Slot sensors of moulded plastic are clamped on an open aluminium rail, 16 mm wide with a 10.2 mm mouth, and need a support between foot and rail, 4,800 a year. Taking the fork's centre as x 0, the rail's middle as y 0 and its top as z 0, the sensor reaches from x −10.5 to 12 and is 13.6 wide, its two M3 screws stand at x −7, y ±3.5, over the mouth, and are tightened with 0.25 N m, about 400 N each. A flag passes through the fork with its lower edge at z 10, and the fork's root lies 6.5 mm above the sensor's underside.

Both screws pull down over the open mouth, where the sensor's plastic foot would have nothing under it and would bend. A flat metal plate bridges the gap and passes the load to the rail's lips.

It is 16 mm wide, like the rail, and 22.5 mm long, so it supports the whole sensor and its ends do not stick out. At 2 mm thick it puts the fork's root at z 8.5, which leaves 1.5 mm under the flag. A plate of 3.5 mm would let the flag touch.

The outline and two 3.4 mm holes are cut by laser from 5052-H32. No thread is needed, because the screws go on into a threaded plate below. The corners are rounded by 1 mm, and tumbling takes off the burr. The aluminium stays bare.

The model, in CadQuery:

```python
"""Sensor mount. Bridges the sensor rail's mouth under a sensor."""

import cadquery as cq

CLEAR = {2.5: 2.7, 3: 3.4, 4: 4.5}
DUCT_W = 16
MOUNT_T = 2
SENSOR_FOOT = 10.5
SENSOR_SCREW_X = 7
SENSOR_PITCH = 7
SENSOR_SCREWS = [(-SENSOR_SCREW_X, y) for y in (-SENSOR_PITCH / 2, SENSOR_PITCH / 2)]
SENSOR_BODY = 12

mount = (
    cq.Workplane("XY")
    .center((SENSOR_BODY - SENSOR_FOOT) / 2, 0)
    .rect(SENSOR_BODY + SENSOR_FOOT, DUCT_W)
    .extrude(MOUNT_T)
    .edges("|Z")
    .fillet(1)
)
screw_holes = (
    cq.Workplane("XY")
    .pushPoints(SENSOR_SCREWS)
    .circle(CLEAR[3] / 2)
    .extrude(MOUNT_T)
)

result = mount.cut(screw_holes)
```
